- Job: pass the force of three nested compression springs to the rod of a robot's balancer. The rod pulls forward through a nut behind this piece.
- Datum: the rod's axis, and the plane in which the outer spring ends (z = 0, forward positive).
- The rod's end is 24 mm across, with an M24 nut 36 mm across flats.
- Outer spring: 316 mm outside, 266 mm inside. It bears at z 0.
- A stepped disc, 262 mm across, also bears at z 0 and carries the two inner springs.
- The housing's bore is 332 mm. Its rear cover comes within 25.7 mm behind z 0.
- Total force 8.6 to 27 kN, of which the outer spring gives about 40%. It changes with every move of the arm.
- Closed, vented housing. 40 a year.

Everything in front of this piece bears on one plane, so it can be a flat disc. I make it 316 mm across, which backs the whole end of the outer spring and leaves 8 mm to the housing: the rod guides it, not the bore.

It is 20 mm thick, 5.7 mm short of the cover. Pulled at the nut and loaded round its rim, it bends with about 900 Nm across its middle. There 900,000 / ((316 − 24.5) × 20² / 6) = 46 MPa on average. Near the nut the stress is perhaps three times that, still well under the yield of C45, and the stepped disc in front helps. Since the force changes with every move, fatigue counts for more than yield: between 8.6 and 27 kN the stress there goes from 44 to 138 MPa, which is 47 either way of its mean, and C45 with its rolled skin bears about 120.

A 24.5 mm hole slides over the rod's end. The disc is cut from plate and drilled, and no face needs turning. Oil is enough protection inside the housing.

The model, in FreeCAD:

```python
"""Balancer piston. Here z runs forward from the eye at the rod's front end, so the brief's z 0 is at -587."""

import FreeCAD as App
import Part
from FreeCAD import Vector

PISTON_Z = (-607, -587)
OUTER_SPRING = (25, 316, 4.75)


def cylinder(d, z0, z1):
    return Part.makeCylinder(d / 2, z1 - z0, Vector(0, 0, z0))


piston = cylinder(OUTER_SPRING[1], *PISTON_Z)
bore = cylinder(24.5, *PISTON_Z)

result = piston.cut(bore)
Part.show(result)
```
